- Purpose: two of these hold a robot's controller above a cabinet's sheet-steel floor, so that cooling air can come in through slots beneath it.
- Datum: the case's middle plane, front to back, at the case's underside.
- The case is 270 mm deep, and its floor is set back 20 mm at the front: the floor reaches from 115 mm in front of the datum to 135 mm behind it. The bearer must not stick out, or feet and cables catch on it.
- Air gap under the case: at least 25 mm.
- Screws, M5 x 10, stand 70 mm in front of the datum and 20 mm behind it. On one bearer the case drops over their heads; on the other they clamp a sheet foot 1.9 mm thick.
- The foot's two screws are undone whenever the controller comes out, with no access from below.
- Load: a controller of about 30 kg, so 150 N on each bearer, and the jolts of a station rolled on castors.
- Dry, IP20. 600 a year.

With 150 N to carry, strength decides nothing here. The bearer needs height for air, a flat top and two threads that survive repeated use from above.

A 31.75 mm square bar of S235 does all three. It gives more than the 25 mm of air asked for, and it welds to a steel floor. A folded sheet bracket would be lighter, but would need clinch nuts and two or more bends; the bar needs a saw cut and two tapped holes.

It is 240 mm long, from 110 mm in front of the datum to 130 mm behind, and so stays 5 mm inside the case's floor at both ends.

The M5 threads are 12 mm deep. A 10 mm screw can be driven right down without touching the bottom, both with the sheet foot under its head and without it. Blind holes leave the underside whole for welding.

The part in FreeCAD (millimetres):

```python
"""Controller bearer."""

import math
import FreeCAD as App
import Part
from FreeCAD import Vector


def tan(angle):
    return math.tan(math.radians(angle))


PITCH = {5: 0.8}
CORE = {5: 4.2}
BOX_Y, BOX_RECESS, BOX_BEARER = 135, 20, 31.75
BOX_FOOT_YS = (-70, 20)


def block(x0, x1, y0, y1, z0, z1):
    return Part.makeBox(x1 - x0, y1 - y0, z1 - z0, Vector(x0, y0, z0))


def tapped(size, depth, y):
    """A blind thread, drilled three pitches deeper."""
    core, floor = CORE[size] / 2, depth + 3 * PITCH[size]
    down = Vector(0, 0, -1)
    thread = Part.makeCylinder(size / 2, depth, Vector(0, y, 0), down)
    drill = Part.makeCylinder(core, floor, Vector(0, y, 0), down)
    tip = Part.makeCone(core, 0, core * tan(20), Vector(0, y, -floor), down)
    return thread.multiFuse([drill, tip]).removeSplitter()


STRIP_Y = BOX_RECESS - BOX_Y

bearer = block(-BOX_BEARER / 2, BOX_BEARER / 2, STRIP_Y + 5, BOX_Y - 5, -BOX_BEARER, 0)
for y in BOX_FOOT_YS:
    bearer = bearer.cut(tapped(5, 12, y))

result = bearer.removeSplitter()
Part.show(result)
```
